The rear cross-member of a 2 kg quadcopter ties two body tubes together, carries two arm roots and holds the battery's socket. Datum: midway between the tube axes, on the rear face; x sideways, y forward, z up; mm.

- Tubes: 10 across, along y at x = ±42, z = 0; held fast, but removable.
- Arm roots: flat undersides at z = 22, 32 across, centred at x = ±54, y = 18. Each has a central 45° conical recess, 9.3 across and 1.8 deep. M3 bolts come down at (±59.8, 27.3) and (±54.0, 7.1).
- A deck 52 wide crosses the middle, its underside at z = 8.
- Battery socket: body 16 x 8, flange 34 x 16 on the rear face, centred at z = -11, M3 screws at x = ±12.5. It is fitted with its leads already soldered, and unplugged rearward with up to 50 N.
- Each arm lifts with 9 N, 142 from its root's centre.
- Parked vans reach 60 °C. 50 a year.

Interfaces at four heights in one piece suit a print, and PETG softens only near 80 °C. It prints with its rear face on the bed, so the tube seats stand upright and the clamp jaws bend along the layers.

Each tube sits in a 10.1 mm bore with a 1.2 mm slit. An M3 screw 9.5 mm from the tube's axis draws the jaw shut against a nut in a hexagonal trap. The arm seats are 12 mm thick and run 34 mm forward to support the whole root. A cone 1.5 mm high centres each root, and the bolts go into threaded inserts in 8 mm deep bores.

The battery socket hangs on a 6 mm tongue. Its cut-out is open below, so the socket slides in with its leads on. A 50 N pull acts 11.6 mm below the bar: 580 N mm on a 36 x 6 section, or 2.7 MPa.

The part in CadQuery (millimetres):

```python
"""Tail connector."""

import math

import cadquery as cq

M3_CLEAR = 3.4  # in prints
NUT_TRAP = 5.8
INSERT_D = 4
TUBE_BORE = 10.1
TUBE_X, TUBE_Z = 42, 132  # body tubes
BODY_END = 128
SLIT, LEAD_IN = 1.2, 0.6
CLAMP_OFFSET = 9.5  # from a tube to the screw that shuts its seat
CONNECTOR_T, CONNECTOR_HALF, CONNECTOR_DROP, JAW_TIP = 14, 59, 12, 26
CONNECTOR_NUT_Z = 7.5
SEAT_T, SEAT_IN = 12, 38
DECK_Z = 140
ROOT_X = 54
ROOT_Y = 110
ARM_Z = 166
ARM_SWEEP = 16
SOCKET_H = 12
ROOT_BOLTS = [(3, 10.5), (3, -10.5)]
PILOT_D = 9
PILOT_H = 1.5
XT60 = (16, 8, 10)
XT60_FLANGE = (34, 16, 3)
XT60_SCREW_X = 12.5
PLUG_Z, TONGUE_T = 121, 6  # a finger fits between plug and deck
SIDES = (1, -1)


def both_sides(half):
    """A closed outline from its right half."""
    return half + [(-x, y) for x, y in reversed(half) if x]


def root_bolts(root_y):
    """The bolts of both arm roots, seen from an end of the body."""
    root = cq.Location((ROOT_X, root_y, 0), (0, 0, 1), -ARM_SWEEP)
    left = [(root * cq.Location((x, y, 0))).toTuple()[0] for x, y in ROOT_BOLTS]
    return [(sx * p[0], p[1]) for p in left for sx in SIDES]


TAIL_SEAT = [(SEAT_IN, 0), (CONNECTOR_HALF, 0), (70, 11), (70, 34), (SEAT_IN, 34)]


def connector(seat, seat_radius):
    """Origin on the outer face, level with the body tubes; +y runs into the craft."""
    top, bar = ARM_Z - SOCKET_H - TUBE_Z, DECK_Z - TUBE_Z
    screws = [(sx * (TUBE_X - CLAMP_OFFSET), CONNECTOR_T / 2) for sx in SIDES]
    seats = (
        cq.Workplane("XY", origin=(0, 0, top - SEAT_T))
        .polyline(seat).close()
        .extrude(SEAT_T)
        .edges("|Z and >Y").fillet(seat_radius)
        .mirror("YZ", union=True)
    )
    face = both_sides([(TUBE_X, SLIT / 2), (TUBE_X, -SLIT / 2), (JAW_TIP + 4, -SLIT / 2), (JAW_TIP, -5), (JAW_TIP, -9), (JAW_TIP + 3, -CONNECTOR_DROP),
                       (CONNECTOR_HALF - 5, -CONNECTOR_DROP), (CONNECTOR_HALF, -7), (CONNECTOR_HALF, top), (SEAT_IN, top), (JAW_TIP, bar)])
    block = (
        cq.Workplane("XZ")
        .polyline(face).close()
        .extrude(-CONNECTOR_T)
        .edges("|Y").filter(lambda e: e.Center().z < -4).fillet(3)
        .pushPoints([(TUBE_X, 0), (-TUBE_X, 0)])
        .circle(TUBE_BORE / 2)
        .cutBlind(-CONNECTOR_T)
        .union(seats)
    )

    # chamfered mouths of the tube seats
    for sx in SIDES:
        for y, inward in ((0, 1), (CONNECTOR_T, -1)):
            block = block.cut(cq.Workplane(obj=cq.Solid.makeCone(
                TUBE_BORE / 2 + LEAD_IN, TUBE_BORE / 2 - LEAD_IN, 2 * LEAD_IN,
                pnt=cq.Vector(sx * TUBE_X, y, 0), dir=cq.Vector(0, inward, 0))))

    block = block.cut(cq.Workplane("XY").pushPoints(screws).circle(M3_CLEAR / 2).extrude(2 * top, both=True))
    # nut traps
    block = block.cut(
        cq.Workplane("XY", origin=(0, 0, CONNECTOR_NUT_Z))
        .pushPoints(screws)
        .polygon(6, NUT_TRAP / math.cos(math.pi / 6))
        .extrude(top)
    )
    # inserts of the arm bolts
    block = block.cut(
        cq.Workplane("XY", origin=(0, 0, top))
        .pushPoints(root_bolts(BODY_END - ROOT_Y))
        .circle(INSERT_D / 2)
        .extrude(-8)
    )
    for sx in SIDES:
        block = block.union(cq.Workplane(obj=cq.Solid.makeCone(
            PILOT_D / 2, PILOT_D / 2 - PILOT_H, PILOT_H,
            pnt=cq.Vector(sx * ROOT_X, BODY_END - ROOT_Y, top), dir=cq.Vector(0, 0, 1))))
    return block


bar, level = connector(TAIL_SEAT, 15), PLUG_Z - TUBE_Z
wide, low = XT60_FLANGE[0] / 2 + 1, level - XT60_FLANGE[1] / 2

# carries the battery socket, which slides in from below with its leads on
tongue = (
    cq.Workplane("XZ")
    .polyline(both_sides([(wide, low), (wide, SLIT)])).close()
    .extrude(-TONGUE_T)
    .edges("|Y and <Z").fillet(3)
    .pushPoints([(0, level + XT60[1] / 2 + 0.3 - XT60_FLANGE[1] / 2)])
    .rect(XT60[0] + 0.6, XT60_FLANGE[1])
    .cutBlind(-TONGUE_T)
)

socket_screws = cq.Workplane("XZ", origin=(0, TONGUE_T, level)).pushPoints([(sx * XT60_SCREW_X, 0) for sx in SIDES])

result = (
    bar.union(tongue)
    .cut(socket_screws.circle(M3_CLEAR / 2).extrude(TONGUE_T))
    .cut(socket_screws.circle(INSERT_D / 2).extrude(4))
)
```
